An aluminium electronics box hangs under a vehicle's roof and needs a stiff upper edge. That edge carries the whole box and takes its lid.

Datum: box centre. The walls are 2 mm sheet, welded, and measure 594 x 350 mm outside at the top. Four rubber mounts with M6 threads hang from the roof at x = 312, y = 130 either way; their screws come from below, outside the walls. The full box may weigh up to 12 kg and sees 5 g. The lid is thin sheet on soft foam, held by M5 screws from above, and must keep out rain and dust. The electronics go in from above, so the opening should stay nearly as large as the box. Room under the roof: 675 mm across, 420 mm along. 100 a year.

The box's 2 mm walls can hold neither a lid screw nor a mount, so I weld a flat frame on top: 5052 plate, 6 mm thick, 650 x 382 mm outside, with a 582 x 342 mm window. The same alloy as a wall sheet welds cleanly to it.

The thickness comes from the lid's twelve M5 threads, which get 6 mm of length without inserts. Their centres lie at least 6 mm outside the walls, so a leaking screw drips past the box and not into it. Together with the mounts' screws they stand up to 140 mm apart, to press the foam evenly.

Four 6.6 mm holes take the mounts' screws. At 5 g each carries 147 N, 15 mm outside the wall. Over 40 mm of plate that is about 9 MPa.

The laser cuts outline and window. The threads are tapped in a jig and masked before coating, and the cut edges are brushed.

The part in FreeCAD (millimetres):

```python
"""Box rim."""

import FreeCAD as App
import Part
from FreeCAD import Vector

EDGE_BREAK = 0.25  # cut edges that a hand meets are brushed off before they are coated
BOX_L = 350
BOX_TOP_W = 594
RIM_W_OUT, RIM_LAP, BOX_RIM_T = 650, 16, 6
ISOLATORS = (312, 130)
SIDES, ENDS = (1, -1), (-1, 1)
CORNERS = [(sx, sy) for sy in ENDS for sx in SIDES]
CLEARANCE = {3: 3.4, 4: 4.5, 5: 5.5, 6: 6.6, 8: 9, 10: 11, 12: 13.5, 16: 16.5, 22: 22.5}


def four(x, y):
    return [(sx * x, sy * y) for sx, sy in CORNERS]


def rounded_box(w, l, t, radius):
    """A centred box on z = 0 with rounded upright edges."""
    box = Part.makeBox(w, l, t, Vector(-w / 2, -l / 2, 0))
    return box.makeFillet(radius, [e for e in box.Edges if e.BoundBox.ZLength > t / 2])


def plate(w, l, t, corner, holes, window):
    """A flat rectangle on z = 0 with holes [(diameter, places)] and a window (w, l, radius)."""
    window_w, window_l, radius = window
    cuts = [rounded_box(window_w, window_l, t, radius)]
    for d, places in holes:
        for x, y in places:
            cuts.append(Part.makeCylinder(d / 2, t, Vector(x, y, 0)))
    return rounded_box(w, l, t, corner).cut(cuts)


def cut_edges(sheet):
    """The square edges along both skins of a sheet, without those of its round holes."""
    return [e for e in sheet.Edges if e.BoundBox.ZLength < 0.001 and not e.isClosed()]


def brushed(sheet):
    return sheet.makeChamfer(EDGE_BREAK, cut_edges(sheet))


BOX_RIM_L = BOX_L + 2 * RIM_LAP
BOX_LID_HOLES = [(x, s * (BOX_L + RIM_LAP - 4) / 2) for s in ENDS for x in (-210, -70, 70, 210)] + four(ISOLATORS[0], 45)


def box_top_piece(t, screw_hole, isolator_hole):
    return plate(RIM_W_OUT, BOX_RIM_L, t, 10, [(screw_hole, BOX_LID_HOLES), (isolator_hole, four(*ISOLATORS))],
                 (BOX_TOP_W - 12, BOX_L - 8, 5))


def make_box_rim():
    return brushed(box_top_piece(BOX_RIM_T, 5, CLEARANCE[6]))


result = make_box_rim()
Part.show(result)
```
